This piece closes the gear of a large robot-arm joint, clamps its toothed ring and holds a fixed tube on the joint's axis; three joints on each of 20 robots a year make 60. The toothed ring is 70 mm outside, 52 mm inside and 6 mm thick, and lies in a shell whose 70 mm bore stands 0.8 mm beyond the ring's outer face, the datum, and has a 0.3 mm chamfer at its mouth. Twelve M3 screws on a 62 mm circle pass through ring and cover into the shell, against a peak torque of 60 N m, and moving gear parts end 0.5 mm below the datum. The tube is 6 mm across with an M6 × 0.5 thread, is set by turning and locked by a nut, and passes wires to a socket of 9 × 11 mm glued 9 to 18 mm from the axis.

A flat disc does all three jobs. It is turned from 6061-T6, 69.96 mm across, so the end of the shell's bore centres it, and with it the tube. The 0.3 mm chamfers on bore and disc leave 0.2 mm of the 0.8 mm for this, so the disc's lower chamfer must not grow.

At 60 N m the screws' circle carries 60/0.031 = 1.9 kN, or about 160 N a screw. The disc spreads their heads' pressure over the toothed ring. It is 2 mm thick, with twelve 3.4 mm holes, and its underside is flat, so the moving parts keep their 0.5 mm.

The tube needs more thread than 2 mm gives. A boss 12 mm across raises the middle to 3 mm, which makes six turns at 0.5 mm pitch, and gives the lock nut a face. The fine thread also lets the tube be set along the axis in small steps.

Apart from its holes the disc is closed, which keeps grease in the gear and off the wires. The rest of its face is flat for the socket's glue.

The model, in build123d:

```python
"""Large gear cover. The datum, the toothed ring's outer face, lies at z = 24, and +z points out of the gear."""

import math
from types import SimpleNamespace
from typing import NamedTuple
from build123d import *

LARGE = SimpleNamespace(
    name="Large", d=74.5, collar=81.5, radial=6, roller=(50, 61), clamp_pcd=68, stator=(50, 31), drum=24, lead_r=20, diaphragm=0.3, gauge=(33, 46),
    ratio=160, spline=(70, 52, 6), spline_pcd=62, spline_count=12, spline_screw=(3, 14), gear_top=24, boss=(32, 18), boss_pcd=25, boss_screw=(4, 10))
FINE_PITCH = 0.5
GEAR_COVER_T = 2
GEAR_COVER_BOSS = (12, 3)
WIRE_TUBE = (6, 4)
COARSE = {2: 0.4, 2.5: 0.45, 3: 0.5, 4: 0.7, 5: 0.8, 6: 1, 8: 1.25}
CLEARANCE = {2: 2.4, 2.5: 2.9, 3: 3.4, 4: 4.5, 5: 5.5, 6: 6.6, 8: 9}
SUNK_HEAD, SINK = 2.24, 0.2  # ISO 10642 heads, seated so far under the face
BOND = 0.04


class Holes(NamedTuple):
    """Like holes, each running down -z from its place. kind: plain, blind, sunk, tapped (blind) or threaded (through)."""
    kind: str
    d: float
    depth: float
    places: list
    pitch: float = 0

    @property
    def lead(self):
        return self.pitch or COARSE[self.d]

    @property
    def drill_d(self):
        return CLEARANCE[self.d] if self.kind == "sunk" else round(self.d - self.lead, 2) if self.kind in ("tapped", "threaded") else self.d

    @property
    def drill_depth(self):
        return self.depth + 1.6 * self.lead if self.kind == "tapped" else self.depth

    @property
    def sink_d(self):
        return SUNK_HEAD * self.d + 2 * SINK


def spots(points, z=0, down=False):
    return [Pos(x, y, z) * Rot(180 * down, 0, 0) for x, y in points]


def circle(pcd, count, start=0):
    return [(pcd / 2 * math.cos(a), pcd / 2 * math.sin(a)) for a in (math.radians(start + 360 * k / count) for k in range(count))]


def half_section(points):
    """Half of a turned piece, from (radius, z) or (radius, z, chamfer)."""
    out = []
    for k, point in enumerate(points):
        here = Vector(point[0], 0, point[1])
        near = [Vector(p[0], 0, p[1]) for p in (points[k - 1], points[(k + 1) % len(points)])]
        out += [here + (p - here).normalized() * point[2] for p in near] if len(point) > 2 else [here]
    return Face(Wire.make_polygon(out))


def hole_shape(holes):
    r, point = holes.drill_d / 2, holes.drill_d / 2 / math.tan(math.radians(59))
    wall = {
        "plain": lambda: [(r, 0.5), (r, -holes.depth - 0.5), (0, -holes.depth - 0.5)],
        "blind": lambda: [(r, 0.5), (r, -holes.depth), (0, -holes.depth - point)],
        "threaded": lambda: [(holes.d / 2, 0.5), (holes.d / 2, -holes.depth - 0.5), (0, -holes.depth - 0.5)],
        "tapped": lambda: [(holes.d / 2, 0.5), (holes.d / 2, -holes.depth), (r, -holes.depth), (r, -holes.drill_depth), (0, -holes.drill_depth - point)],
        "sunk": lambda: [(holes.sink_d / 2 + 0.1, 0.1), (r, r - holes.sink_d / 2), (r, -holes.depth - 0.5), (0, -holes.depth - 0.5)],
    }[holes.kind]()
    return Solid.revolve(half_section([(0, wall[0][1]), *wall]), 360, Axis.Z)


def drill(*patterns):
    for holes in patterns:
        with Locations(*holes.places):
            add(hole_shape(holes), mode=Mode.SUBTRACT)


def spline_points(size):
    return circle(size.spline_pcd, size.spline_count, 180 / size.spline_count)


def gear_cover_holes(size):
    return Holes("plain", CLEARANCE[size.spline_screw[0]], GEAR_COVER_T, spots(spline_points(size), size.gear_top + GEAR_COVER_T))


def tube_thread(top, length):
    return Holes("threaded", WIRE_TUBE[0], length, [Pos(0, 0, top)], FINE_PITCH)


def gear_cover_thread(size):
    return tube_thread(size.gear_top + GEAR_COVER_BOSS[1], GEAR_COVER_BOSS[1])


def gear_cover_section(size):
    r, boss, z0 = (size.spline[0] - BOND) / 2, GEAR_COVER_BOSS[0] / 2, size.gear_top
    return half_section([(0, z0), (r, z0, 0.3), (r, z0 + GEAR_COVER_T, 0.3), (boss, z0 + GEAR_COVER_T), (boss, z0 + GEAR_COVER_BOSS[1], 0.3), (0, z0 + GEAR_COVER_BOSS[1])])


size = LARGE

with BuildPart() as part:
    revolve(gear_cover_section(size), Axis.Z)
    drill(gear_cover_holes(size), gear_cover_thread(size))

result = part.part
```
